At the tail of a sewer crawler one piece must anchor the tether and hinge the camera arm. Datum: middle of the axles, x forward, y left, z up; mm.

- Hull's rear face at x −183: M6 threads at y ±50, z 10 and 32; sealed 11 mm lead way at y 0, z 4.
- Arm: shoulder bolts, 10 mm with M8 thread, at x −198, z 44 on both sides; the arm's bush flanges begin at y ±57.7.
- Levelling link: 5 thick, eye radius 7, 6 mm pin at x −198, y 0, z 98; it swings from 5° to 55° upward, forward.
- Tether swivel: turns on z 23 about an upright hollow pin at x −243, 22 mm across down to z 14.5, then 21 mm down to z −3.5. The swivel, 48 wide, must stop at ±40° against a face at x −213. The leads pass from the pin into the hull.
- Tether pull: 4.4 kN at z 45.
- Tail bolts: hexagon bolts M6 × 8, one in each side at x −195, z 1.
- Wet and gritty; the lead way holds 0.5 bar.
- 40 a year.

Tether, hinge and link all pull on this block, so one solid piece of 6061-T6, milled from six sides and hard-anodised, is simpler than brackets.

The body is 30 mm thick and 114.6 mm wide, which leaves 0.4 mm beside each bush flange. Each hinge bolt's shoulder stands 6 mm deep in a bored seat, so its thread is not bent. A straight pull levers the block about its lower edge at z −6: 4400 × 51 × 38 / (2 × (16² + 38²)) = 2.5 kN on each upper M6. The screw heads sit 10 mm deep, clear of the stop face.

A tongue, 29 mm high and 40 mm wide round the pin, holds it in a stepped bore 26.5 mm deep with a closed floor of 2.5 mm. Two M5 set screws lock the pin at z 18. An 11 mm cross bore leads the wires to the hull, with an O-ring recess at its mouth. The link's post is 14 × 18 mm, slotted 5.4 mm wide.

CAD program (build123d, mm):

```python
"""Rear block."""

import math
from build123d import *

ROOT_X = -198
ROOT_Z = 44
LINK_RISE = 54
SWIVEL_X = -243
PITCH = {2: 0.4, 2.5: 0.45, 3: 0.5, 4: 0.7, 5: 0.8, 6: 1, 8: 1.25}
CLEAR = {2.5: 2.9, 3: 3.4, 4: 4.5, 5: 5.5, 6: 6.6, 8: 8.5}
HEAD_SEAT = {3: 6.5, 4: 8, 5: 10, 6: 11}
LEAD_IN = 0.5
DRILL_POINT = 140
PRESS = 0.02
THIN_DEEP = 1.15


def across(spots):
    """Each spot, and its mirror image in the first coordinate."""
    return [(s * u, v) for u, v in spots for s in (-1, 1)]


def box(u0, u1, v0, v1, r=0):
    return [(u0, v0, r), (u1, v0, r), (u1, v1, r), (u0, v1, r)]


def whole(half):
    """A symmetric outline from its half on the plus side of the second coordinate."""
    return [*half, *[(p[0], -p[1], *p[2:]) for p in reversed(half)]]


def upright(half):
    """A symmetric outline from its half on the plus side of the first coordinate."""
    return [*half, *[(-p[0], *p[1:]) for p in reversed(half)]]


HULL_X = 183
LID_TOP = 63
REAR_X, REAR_BOTTOM, PIVOT_Y, TONGUE_TOP, TONGUE_R, TAIL_BOLT = -213, -6, 57.3, 23, 20, (-195, 1)
REAR_SCREWS, REAR_SEAT, TETHER_Z = across([(50, 10), (50, 32)]), -203, 4
POST_X = 7
POST_Y = 9
LINK_SLOT = 5.4
LINK_R = 7
LINK_PIN = 6
SWIVEL_PIN = 22
SWIVEL_STEP = -8.5
SWIVEL_FOOT = -26.5
SWIVEL_LOCK = -5
SWIVEL_FOOT_D = 21
LEAD_WAY = 11
PIVOT_D = 10
PIVOT_PILOT = 6


def outline(corners, grow=0):
    """A closed sketch through corners (u, v) or (u, v, radius), grown or shrunk all round."""
    with BuildSketch() as sketch:
        area = sum(a[0] * b[1] - a[1] * b[0] for a, b in zip(corners, [*corners[1:], corners[0]]))
        Polygon(*[c[:2] for c in (corners if area > 0 else corners[::-1])], align=None)
        for u, v, r in (c for c in corners if len(c) > 2 and c[2]):
            fillet(sketch.vertices().sort_by_distance((u, v, 0))[0], r)
        if grow:
            offset(amount=grow)
    return sketch.sketch


def pad(axis, sketch, start, end, mode=Mode.ADD):
    """Extrudes a sketch along an axis; it is drawn in the other two, in the order x, y, z."""
    plane = {"X": Plane.YZ.offset(min(start, end)), "Y": Plane.XZ.offset(-max(start, end)), "Z": Plane.XY.offset(min(start, end))}[axis]
    return extrude((outline(sketch) if isinstance(sketch, list) else sketch).moved(plane.location), abs(end - start), dir=plane.z_dir, mode=mode)


def pocket(axis, sketch, start, end):
    pad(axis, sketch, start, end, Mode.SUBTRACT)


def on(face, level, spots):
    """Places on the face that looks toward "+X", "-Y" and so on, with z pointing out of it."""
    k, sign = "XYZ".index(face[1]), int(face[0] + "1")
    return [Plane((*s[:k], level, *s[k:]), x_dir=(k > 0, k == 0, 0), z_dir=[sign * (i == k) for i in range(3)]).location for s in spots]


def sides(level, spots):
    return on("-Y", -level, spots) + on("+Y", level, spots)


def hole(places, wall):
    """Cuts a round hole at each place; its wall is a row of (diameter, depth)."""
    points = [(0, 0, -wall[0][1]), *[(d / 2, 0, -z) for d, z in wall if d], (0, 0, -wall[-1][1])]
    cutter = Solid.revolve(Face(Wire.make_polygon(points)), 360, Axis.Z)
    add([cutter.moved(p) for p in places], mode=Mode.SUBTRACT)


def point(d, depth, angle=DRILL_POINT):
    return [(d, depth), (0, depth + d / 2 / math.tan(math.radians(angle / 2)))]


def drilled(places, d, depth, blind=False):
    hole(places, [(d, 0), *(point(d, depth) if blind else [(d, depth)])])


def seat(places, d, depth, lead=LEAD_IN):
    """A bored or reamed seat with its lead-in."""
    hole(places, [(d + 2 * lead, 0), (d, lead), (d, depth)])


def tapped(places, size, depth, pitch=None):
    """A blind thread, drilled 1.6 pitches deeper than it is tapped."""
    pitch = pitch or PITCH[size]
    hole(places, [(size, 0), (size, depth), (size - pitch, depth), *point(size - pitch, depth + 1.6 * pitch)])


def pivot_holes(places):
    """For a pivot bolt: its shoulder stands in a bored seat, so that its thread is not bent."""
    seat(places, PIVOT_D, PIVOT_PILOT, 0.3)
    tapped([p * Pos(0, 0, -PIVOT_PILOT) for p in places], 8, 15.5)


def counterbored(places, size, depth, above):
    """For a socket screw whose head bears at each place."""
    hole(places, [(HEAD_SEAT[size], -above), (HEAD_SEAT[size], 0), (CLEAR[size], 0), (CLEAR[size], depth)])


top = ROOT_Z + LINK_RISE + LINK_R
with BuildPart() as block:
    pad("Z", box(REAR_X, -HULL_X, -PIVOT_Y, PIVOT_Y), REAR_BOTTOM, LID_TOP)
    pad("Z", whole([(-HULL_X, TONGUE_R + 12), (REAR_X, TONGUE_R + 12), (REAR_X, TONGUE_R, 11), (SWIVEL_X - TONGUE_R, TONGUE_R, TONGUE_R - 1)]), REAR_BOTTOM, TONGUE_TOP)
    pad("Y", [(ROOT_X + u, v) for u, v in upright([(POST_X, LID_TOP), (POST_X, top - 3), (POST_X - 3, top)])], -POST_Y, POST_Y)  # the link's post
    pocket("X", box(-LINK_SLOT / 2, LINK_SLOT / 2, top - 19, top + 5, LINK_SLOT / 2 - 0.1), REAR_X, -HULL_X)
    drilled(on("-Y", -POST_Y, [(ROOT_X, ROOT_Z + LINK_RISE)]), LINK_PIN - PRESS, 2 * POST_Y)
    pivot_holes(sides(PIVOT_Y, [(ROOT_X, ROOT_Z)]))
    counterbored(on("-X", REAR_SEAT, REAR_SCREWS), 6, -HULL_X - REAR_SEAT, REAR_SEAT - REAR_X)
    tapped(sides(PIVOT_Y, [TAIL_BOLT]), 6, 9.5)
    seat(on("+Z", TONGUE_TOP, [(SWIVEL_X, 0)]), SWIVEL_PIN, -SWIVEL_STEP)
    seat(on("+Z", TONGUE_TOP + SWIVEL_STEP, [(SWIVEL_X, 0)]), SWIVEL_FOOT_D, SWIVEL_STEP - SWIVEL_FOOT)
    drilled(sides(TONGUE_R, [(SWIVEL_X, TONGUE_TOP + SWIVEL_LOCK)]), 5, TONGUE_R - SWIVEL_PIN / 2 + 1)  # M5
    drilled(on("+X", -HULL_X, [(0, TETHER_Z)]), LEAD_WAY, -HULL_X - SWIVEL_X - 8)
    drilled(on("+X", -HULL_X, [(0, TETHER_Z)]), 16, THIN_DEEP)

result = block.part
```
